Air at up to 200 °C is sucked out of a dryer through its insulated roof. The inner ceiling sheet and the outer roof sheet are 127 mm apart, face to face, and each has a 450 mm hole on the same axis. Rock wool fills the space between them and is cut out to 464 mm. This part lines the way through, so that the fan doesn't draw in fibres. It is welded to the ceiling sheet only, since that slides a little under the roof sheet as it warms. It carries no load but its own weight. Make 72 a year.

A plain rolled ring does this. I make it 460 mm outside, which leaves 2 mm to the wool all round. Its inside is 457 mm, so it stands 3.5 mm back from the edge of each 450 mm hole. That puts the whole rim on sheet metal, with a ledge for welding, and nothing sticks into the air stream.

The strip is lasered from 1.52 mm galvanised sheet, rolled, and closed with a welded butt seam; a lapped seam would take up 1.5 mm of the 2 mm to the wool. Its height is the full 127 mm, so no gap is left for fibres. Heating adds only 127 x 12e-6 x 180 = 0.3 mm, which the thin roof sheets can follow.

The model, in build123d:

```python
"""Roof throat."""

from build123d import *

LINER = 1.52
DECK = 3.04
ONE = 25.4
FOUR = 101.6
ROOF_Z = 2350
FRAME_TOP = ROOF_Z - DECK
BOARD = ONE  # insulation between the hot liner and every member of the frame
FRAME_UNDER = FRAME_TOP - FOUR
ROOM_TOP = FRAME_UNDER - BOARD
ROOF_WOOL_T = FRAME_TOP - ROOM_TOP
THROAT_D = 460
d = THROAT_D
thick = LINER
low = 0
high = ROOF_WOOL_T

with BuildPart() as piece:
    with BuildSketch(Plane.XZ.rotated((0, 0, 0.05))):
        with Locations(((d - thick) / 2, (low + high) / 2)):
            Rectangle(thick, high - low)
    revolve(revolution_arc=359.9)

result = piece.part
```
